A stainless leaf spring holds two covered microplates on a shaker, and this part, at each end of it, touches the cover.
- The leaf is 0.7 mm thick and 11.5 mm wide at its end, with a 4 mm hole for the part.
- The leaf presses down with about 7 N on a polystyrene cover, which must not be scratched.
- A filled plate of 0.1 kg pulls sideways with 1.6 N at 1,200 rpm; grip on the cover helps to hold it.
- With the lid shut, a heated metal plate lies 5 mm above the cover of the tallest plate. The part and the leaf must fit between them with at least 1.5 mm to spare.
- It runs at up to 50 °C overnight and is wiped with ethanol.
- It is fitted by hand, without glue or tools.
- Two go in each instrument, so 4,000 a year.

Silicone grips the cover without scratching it, and stands the warmth and the ethanol. It also stretches enough for a plain button with a groove to snap into the leaf.

The button is 5.5 mm in diameter. Its groove is 4 mm across and 0.7 mm wide, to match the hole and the leaf's thickness, so a lip of 0.75 mm holds it on each side. Both rims have a 0.7 mm radius. This leaves the end flat for 4.1 mm, just wider than the hole, so the head doesn't find its own way in: one edge is tucked through first, and the rest is pressed after it. Pad and head are alike, 1.2 mm each, so it can be fitted either way up.

The whole stack is 1.2 + 0.7 + 1.2 = 3.1 mm high and leaves 1.9 mm under the lid's hot plate. The flat of the pad is 4.1 mm across, so 7 N presses with 7 / 13.2 = 0.53 MPa.

It is moulded in a tool that parts at the top of the pad. The small lip strips out, so no moving side pieces are needed.

CAD program (CadQuery, mm):

```python
"""Leaf tip."""

import cadquery as cq

LEAF_T = 0.7
TIP_D, TIP_NECK, TIP_H = 5.5, 4, 1.2


def ring(outside, bore, height):
    return cq.Workplane("XY").circle(outside / 2).circle(bore / 2).extrude(height)


tip = (
    cq.Workplane("XY")
    .circle(TIP_D / 2)
    .extrude(2 * TIP_H + LEAF_T)
    .edges("%CIRCLE")
    .fillet(0.7)
    .cut(ring(TIP_D + 1, TIP_NECK, LEAF_T).translate((0, 0, TIP_H)))
)

result = tip
```
